Every drive motor of an underwater crawler sits dry behind this part, through which its shaft comes out; distances are from the mounting face. Ahead is a plate with a 24.2 mm hole and four M3 countersunk holes on a 33 mm circle. Behind, a 44 mm tube starts at 9 mm, bored 38.8 mm for its first 8.5 mm and 38.2 mm beyond, with three M3 countersunk holes at 15 mm (30°, 150°, 270°); inside it a 29.95 mm motor adapter starts at 18 mm, with M3 threads at 28 mm (90°, 270°), and the shaft is 10 mm across from 18 to 6 mm behind and 9 mm from there on. A circlip in front of its bearings, 8 to 7 mm behind, turns with it and sweeps 15.9 mm. The shaft's bearings here take up to 160 N sideways and 50 N along the axis, the sea presses with 0.3 MPa, and 45 are needed a year.

The part must centre shaft, motor and tube on one axis, so I turn it from aluminium 6061 and hard anodise it.

From the dry end, a 30 mm bore takes the adapter and a 19 mm bore takes two 6800 bearings, 10 x 19 x 5. They sit between the adapter and a 2 mm web. In front of the web, another 19 mm bore takes two 9 x 19 x 4 lip seals. A 24 mm pilot, 3 mm high, centres the head in its plate.

The tube seals on an O-ring, 35 x 2, in a groove 21.5 mm behind the face. The gap there is 1.6 mm, a squeeze of 20%. The tube's screws lie on the wet side of this ring and the face screws outside the seals, so their threads are all blind. Only the adapter's screw holes go through, on the dry side.

The model, in FreeCAD:

```python
"""Drive head. Carries seals and bearings; no screw hole reaches from the water to the dry side."""

import math

import FreeCAD as App
import Part
from FreeCAD import Vector

PITCH = {3: 0.5, 4: 0.7, 5: 0.8, 6: 1, 8: 1.25, 10: 1.5, 11.11: 1.27}  # 11.11 is 7/16-20 UNF
TAP_DRILL = {3: 2.5, 4: 3.3, 5: 4.2, 6: 5, 8: 6.8, 10: 8.5}
CLEARANCE = {3: 3.4, 4: 4.5, 5: 5.5, 6: 6.6, 8: 9}
SUNK_HEAD = 2.24  # ISO 10642 head, in diameters
DRIVE_D = 44
SPIGOT_D = 38.1
MOUTH_L = 8.5
COLLAR_D = 38.7
HEAD_BODY, HEAD_END, PILOT_D, PILOT_H, HEAD_PCD = -9, -33, 24, 3, 33
BEARING_D = 19
BEARING_W = 5
BEARING_Z = -18
SEAL_Z = -6
WEB_BORE = 17
ADAPTER_D = 30
ADAPTER_SCREW_Z = -28
DRIVE_RING, DRIVE_RING_Z, TUBE_SCREW_Z = (35, 2), -21.5, -15  # O-ring: bore, cord
PROUD = 1  # each drill stands this far out of its hole


def polar(r, degrees, z=0):
    return Vector(r * math.cos(math.radians(degrees)), r * math.sin(math.radians(degrees)), z)


def circle_of(pcd, count, z=0, start=0):
    return [polar(pcd / 2, start + 360 * k / count, z) for k in range(count)]


def turned(outer, inner=()):
    """A round piece from its outside and its bore, both runs of (diameter, z)."""
    points = [Vector(d / 2, 0, z) for d, z in [*outer, *reversed(inner)]]
    section = Part.Face(Part.makePolygon(points + points[:1]))
    return section.revolve(Vector(0, 0, 0), Vector(0, 0, 1), 360)


def sunk(m, depth, deeper=0):
    d, sink = CLEARANCE[m], SUNK_HEAD * m + 2 * deeper
    return turned([(0, -depth), (d, -depth), (d, (d - sink) / 2), (sink + 2 * PROUD, PROUD), (0, PROUD)])


def tapped(m, thread):
    d, depth = TAP_DRILL[m], thread + 2.5 * PITCH[m]
    point = d / 2 / math.tan(math.radians(59))
    return turned([(0, -depth - point), (d, -depth), (d, -thread), (m, -thread), (m, PROUD), (0, PROUD)])


def radial(bit, d, z, angles):
    """Copies of a drill that point at the axis from diameter d."""
    places = [
        App.Placement(
            polar(d / 2, a, z),
            App.Rotation(Vector(0, 0, 1), a + 90) * App.Rotation(Vector(1, 0, 0), 90),
        )
        for a in angles
    ]
    return [bit.transformed(place.toMatrix()) for place in places]


def stepped(start, *steps, c=0.5, bore=False):
    """A run of (diameter, z) through steps of (diameter, end), with a chamfer c on each edge that stands out."""
    way, run, z = -1 if bore else 1, [], start
    for k, (d, end) in enumerate(steps):
        below, above = (way * (d - steps[j][0]) if 0 <= j < len(steps) else math.inf for j in (k - 1, k + 1))
        c0, c1 = (min(c, rise / 4) if rise > 0 else 0 for rise in (below, above))
        run += [(d - 2 * way * c0, z), (d, z + c0)] if c0 else [(d, z)]
        run += [(d, end - c1), (d - 2 * way * c1, end)] if c1 else [(d, end)]
        z = end
    return run


def ring_groove(ring, z):
    """(root diameter, from, to) of a groove that its O-ring fills to three quarters."""
    bore, cord = ring
    return bore, z - 0.68 * cord, z + 0.68 * cord


def groove(root, z0, z1, outside):
    return turned([(outside + 1, z0), (outside + 1, z1)], [(root, z0), (root, z1)])


DRIVE_SCREWS = circle_of(HEAD_PCD, 4, start=45)
TUBE_SCREW_ANGLES, ADAPTER_SCREW_ANGLES, SUNK_ON_ROUND = (30, 150, 270), (90, 270), 0.4
BEARING_TOP = BEARING_Z + 2 * BEARING_W


def drive_spigot(length):
    """(diameter, distance from the shoulder) of what enters the tube."""
    return [(COLLAR_D, 0), (COLLAR_D, MOUTH_L - 1), (SPIGOT_D, MOUTH_L), (SPIGOT_D, length - 0.5), (SPIGOT_D - 1, length)]


HEAD_OUT = [(d, HEAD_BODY - z) for d, z in drive_spigot(HEAD_BODY - HEAD_END)[::-1]] + stepped(HEAD_BODY, (DRIVE_D, 0), (PILOT_D, PILOT_H))
HEAD_IN = stepped(HEAD_END, (ADAPTER_D, BEARING_Z), (BEARING_D, BEARING_TOP), (WEB_BORE, SEAL_Z), (BEARING_D, PILOT_H), bore=True)
HEAD_GROOVE = ring_groove(DRIVE_RING, DRIVE_RING_Z)
HEAD_ADAPTER_HOLES = radial(sunk(3, 5, deeper=SUNK_ON_ROUND), SPIGOT_D, ADAPTER_SCREW_Z, ADAPTER_SCREW_ANGLES)
HEAD_HOLES = [tapped(3, 7).translated(at) for at in DRIVE_SCREWS] + radial(tapped(3, 4.5), COLLAR_D, TUBE_SCREW_Z, TUBE_SCREW_ANGLES) + HEAD_ADAPTER_HOLES

result = turned(HEAD_OUT, HEAD_IN).cut(groove(*HEAD_GROOVE, DRIVE_D))
for hole in HEAD_HOLES:
    result = result.cut(hole)
Part.show(result)
```
